Background: the oblique joint of a painting robot's wrist turns on one slim bearing, which must be locked into an aluminium housing and sealed from thinner. Yearly need: 400.

Positions in mm along the joint's axis, from the bearing's rear face:
- The bearing is Ø126 outside and 8 wide. Its outer ring may be touched only outside Ø121.
- The housing's end carries an M138 × 1.5 male thread from -3.5 to 7.7, where the housing ends. Behind it is a Ø146 shoulder at -6.5.
- A Ø115 hard track turns inside, with a lip seal 115 × 123 × 4 fitted from the front.
- The next housing, Ø128, starts at 17. It bends away by 50°, across one side of the joint.
- Tilting moment on the bearing: about 100 N m with acceleration.
- The joint must come apart for service.

The housing offers a thread, so one nut does the work of a cap and a ring of screws. Screws would each need a key along the axis, past the housing that bends across. A pin spanner needs only the open side.

It is turned and threaded from C45 tube. An inner lip presses on the bearing's outer ring from Ø121 outward. The housing ends 0.3 mm short of the bearing's face, so the nut clamps the bearing and not the housing. The threads engage over 8.5 mm, with a relief groove ahead of them for the tool.

The outside is Ø148, which leaves 5 mm of wall over the thread. It runs from -6 to 16.5 mm, so it stops 0.5 mm short of both shoulder and next housing. The front has a Ø123 × 4 mm seal pocket and four 4 mm spanner holes on a 135 mm circle. Its lock must let it come off for service. Medium threadlocker on the whole thread would wet π × 138 × 8.5 = 3,700 mm² of thread; at about 8 N/mm² and 69 mm from the axis, that takes 2,000 N m to break. A spanner's two 4 mm pins would each carry 15 kN, or 1,200 MPa in shear, and snap. Grub screws through the nut's wall would squeeze the thin housing, and the slim bearing in it, out of round. Low-strength threadlocker, at about 2 N/mm², would still take 500 N m over the whole thread, and each pin, pushed by 3.8 kN at half its hole's depth, would bend at 1,200 MPa. So low-strength threadlocker goes only on the housing's two turns next to its shoulder, all the way round, which also seals the thread from thinner. The nut reaches these turns last, so it doesn't spread the threadlocker over the rest, and what it pushes out goes into the gap before the shoulder, away from the bearing. Two turns wet π × 138 × 3 = 1,300 mm² and take 180 N m to break, beyond the tightening. Tightened to 100 N m, the nut presses on the bearing with 3.5 kN or more, at a friction of up to 0.2; the tilting moment needs 2 × 100 N m / 62 mm = 3.2 kN. So it takes up to 280 N m to undo. For that each pin carries 2.1 kN, or 165 MPa in shear and 660 MPa in bending, which hardened pins bear.

The part in build123d (millimetres):

```python
"""Ring nut. Z runs along the joint's axis toward the next housing; the bearing's rear face is at z = 48."""

import math
from collections import namedtuple
from build123d import *

EDGE = 0.5
LEAD = 1
LEAD_SLOPE = math.tan(math.radians(30))
WRIST_R = 73
SLIM = (110, 126, 8)
WRIST_SEAL = (115, 123, 4)
LAND = WRIST_SEAL[0] / 2
B_BEARING_Z = 48
B_SEAM = 65
NUT_THREAD = 138


def polar(r, degrees):
    return r * math.cos(math.radians(degrees)), r * math.sin(math.radians(degrees))


def evenly(count, first=0):
    return [first + 360 * k / count for k in range(count)]


def up(z, x=0, y=0):
    return Pos(x, y, z)


def circle_of(face, diameter, angles):
    return [face * Pos(*polar(diameter / 2, a)) for a in angles]


def outline(circles, inset=0):
    """The face inside a string drawn tight round circles, which are listed anticlockwise."""
    circles = [(x, y, r - inset) for x, y, r in circles]
    if len(circles) == 1:
        return Face(Wire.make_circle(circles[0][2], Plane((*circles[0][:2], 0))))
    pairs = list(zip(circles, circles[1:] + circles[:1]))
    normals = [math.degrees(math.atan2(b[1] - a[1], b[0] - a[0]) - math.acos((a[2] - b[2]) / math.dist(a[:2], b[:2]))) for a, b in pairs]
    edges = []
    for k, (a, b) in enumerate(pairs):
        turn = (normals[k] - normals[k - 1]) % 360
        arc = [Vector(*a[:2]) + Vector(*polar(a[2], normals[k - 1] + turn * t)) for t in (0, 0.5, 1)]
        edges += [Edge.make_three_point_arc(*arc), Edge.make_line(arc[2], Vector(*b[:2]) + Vector(*polar(b[2], normals[k])))]
    return Face(Wire(edges))


def lofted(sections, ruled=False):
    return Solid.make_loft([section.outer_wire() for section in sections], ruled)


def prism(face, circles, height, inset=0, draft=0):
    """An outline drawn up from a face, leaning in by the draft."""
    if draft:
        return lofted([face * outline(circles, inset), face * up(height) * outline(circles, inset + abs(height) * math.tan(math.radians(draft)))], True)
    return face * Solid.extrude(outline(circles, inset), (0, 0, height))


def rod(face, radius, height):
    return face * Solid.make_cylinder(radius, height)


def broken(profile, edge=EDGE):
    """A half section (radius, z), anticlockwise, with a lead-in chamfer on each square outer corner; a third number sets a corner's own."""
    points = []
    for a, b, c in zip(profile[-1:] + profile[:-1], profile, profile[1:] + profile[:1]):
        u, v = Vector(b[0] - a[0], b[1] - a[1]), Vector(c[0] - b[0], c[1] - b[1])
        size = b[2] if len(b) > 2 else edge * (min(u.length, v.length) > 2.2 * edge)
        u, v = u.normalized(), v.normalized()
        if size and b[0] > 0 and u.cross(v).Z > 0.99:
            points += [(b[0] - size * u.X, b[1] - size * u.Y), (b[0] + size * v.X, b[1] + size * v.Y)]
        else:
            points.append(b[:2])
    return points


def half_section(profile, edge=EDGE):
    return Face(Wire.make_polygon([(r, 0, z) for r, z in broken(profile, edge)]))


def turned(face, profile):
    return face * Solid.revolve(half_section(profile, 0), 360, Axis.Z)


def sleeve(inner, outer, z0, z1):
    return [(inner, z0), (outer, z0), (outer, z1), (inner, z1)]


Holes = namedtuple("Holes", "name places d depth kind through pitch flat", defaults=("drill", False, None, False))  # kind: drill, ream or tap; flat: its floor
Spots = namedtuple("Spots", "name places d height")  # counterbores and spot faces, from their floor up
Recess = namedtuple("Recess", "name face circles height cored fit lead", defaults=(None, False, 0))  # from its floor up; cored: the width of that floor
Spigot = namedtuple("Spigot", "name face d outer height lead", defaults=(LEAD,))  # a round boss that is left standing


def lead_in(f):
    """The wall of a bore or a spigot from its floor up, with its lead-in."""
    r, flare = (f.d / 2, -f.lead * LEAD_SLOPE) if isinstance(f, Spigot) else (f.circles[0][2], f.lead * LEAD_SLOPE)
    return [(r, 0), (r, f.height - f.lead), (r + flare, f.height)]


def pilot_of(holes):
    """The drill that goes first, and how much deeper it goes in a blind hole."""
    if holes.kind == "tap":
        return round(holes.d - holes.pitch + 0.01, 1), 2 * holes.pitch
    return (round(holes.d - (0.2 if holes.d < 13 else 0.5), 1), 0.6) if holes.kind == "ream" else (holes.d, 0)


def hole_section(holes):
    r, depth = holes.d / 2, holes.depth
    if holes.through:
        return sleeve(0, r, -depth, 0)
    pilot, extra = pilot_of(holes)[0] / 2, pilot_of(holes)[1]
    return [(0, -depth - extra - 0.6 * pilot * (not holes.flat)), *([(pilot, -depth - extra), (pilot, -depth)] if extra else []), (r, -depth), (r, 0), (0, 0)]


def machine(features):
    """Cuts the features from the part that is being built."""
    holes = []
    for f in features:
        if isinstance(f, Holes):
            holes += [turned(place, hole_section(f)) for place in f.places]
        elif isinstance(f, Spots):
            add([rod(place, f.d / 2, f.height) for place in f.places], mode=Mode.SUBTRACT)
        elif isinstance(f, Spigot):
            add(turned(f.face, [(f.outer / 2, 0), (f.outer / 2, f.height), *lead_in(f)[::-1]]), mode=Mode.SUBTRACT)
        elif isinstance(f, Recess) and f.lead:
            add(turned(f.face, [(0, 0), *lead_in(f), (0, f.height)]), mode=Mode.SUBTRACT)
        else:
            add(prism(f.face, f.circles, f.height), mode=Mode.SUBTRACT)
    if holes:
        add(holes, mode=Mode.SUBTRACT)


NUT_Z = B_BEARING_Z - 6
OUTER_LAND = 60.5
NUT_LIP, NUT_TOP = B_BEARING_Z + SLIM[2], B_SEAM - 0.5
RING_NUT = [(NUT_THREAD / 2, NUT_Z), (WRIST_R + 1, NUT_Z, 1), (WRIST_R + 1, NUT_TOP, 3), (WRIST_SEAL[1] / 2, NUT_TOP), (WRIST_SEAL[1] / 2, NUT_TOP - WRIST_SEAL[2]), (LAND + 0.5, NUT_TOP - WRIST_SEAL[2]),
            (LAND + 0.5, NUT_LIP + 0.7), (OUTER_LAND, NUT_LIP + 0.7), (OUTER_LAND, NUT_LIP), (NUT_THREAD / 2 + 0.3, NUT_LIP), (NUT_THREAD / 2 + 0.3, NUT_LIP - 3), (NUT_THREAD / 2, NUT_LIP - 3)]
# Low-strength threadlocker, only on the housing's two turns next to its shoulder, locks the nut: a spanner's 4 mm pins can break it
RING_NUT_CUTS = [Holes("spanner holes", circle_of(up(NUT_TOP), 135, evenly(4, 45)), 4, 4)]
profile = RING_NUT
features = RING_NUT_CUTS

with BuildPart() as piece:
    revolve(half_section(profile), Axis.Z)
    machine(features)

result = piece.part
```
